The lifting belt of a patient hoist leaves its casing through a steel plate, and must never rub on steel. A guide on top of the plate has to see to that. Datum: the plate's upper face at the belt's middle, with y across the belt's width.

- Belt: woven polyester, 38 x 1 mm, pulled with 1,540 N.
- The drum's axis is 61 mm up and 37.5 mm to the +x side. The belt leaves it at a radius of 37 mm when full, 28 mm when nearly empty.
- The plate's window is 20 mm in x and 50 mm in y, with 4.5 mm holes at x = ±17.
- Room: the drum's flange comes down to 19 mm above the plate, a gear turns beyond y = 28, and 8 mm switch bodies stand at y = ±33.
- Dry running, no grease near the belt. One in each hoist, 60 a year.

As the drum empties, the belt comes in at a slant, up to about 8° from vertical, and presses on the guide with 2 x 1,540 x sin 4° = 215 N. The guide therefore has to be a smooth, slippery lip. Acetal slides dry on polyester, and at this volume it is milled from plate.

The block is 44 x 54 x 10 mm. The slot is 42 x 5 mm, which leaves the belt 2 mm on every side. Its edges are rounded to 4 mm on both faces, so the belt bends over a radius four times its thickness whether it slants above or swings below. At the faces the opening grows to 13 x 50 mm, inside the plate's window.

The 54 mm length ends 1 mm short of the gear and 2 mm short of the switches. Two M4 threads at x = ±17 take screws from below.

The part in CadQuery (millimetres):

```python
"""Belt mouth. The belt runs over its rounded lips, and touches no steel."""

import cadquery as cq

BOTH = (-1, 1)
LIFT_BELT_W = 38
MOUTH = (44, 54, 10)
MOUTH_SLOT = (LIFT_BELT_W + 4, 5)
MOUTH_R = 4
MOUTH_SCREWS = [(k * 17, 0) for k in BOTH]

slot_length, slot_width = MOUTH_SLOT
slot_rims = cq.selectors.BoxSelector(
    (-slot_width, -slot_length / 2, -1),
    (slot_width, slot_length / 2, MOUTH[2] + 1),
)

mouth = (
    cq.Workplane("XY")
    .box(*MOUTH, centered=(True, True, False))
    .edges("|Z")
    .fillet(3)
    .faces(">Z")
    .workplane()
    .slot2D(*MOUTH_SLOT, angle=90)
    .cutThruAll()
    .faces("|Z")
    .edges(slot_rims)
    .fillet(MOUTH_R)
    .faces(">Z")
    .workplane()
    .pushPoints(MOUTH_SCREWS)
    .hole(4)
)

result = mouth
```
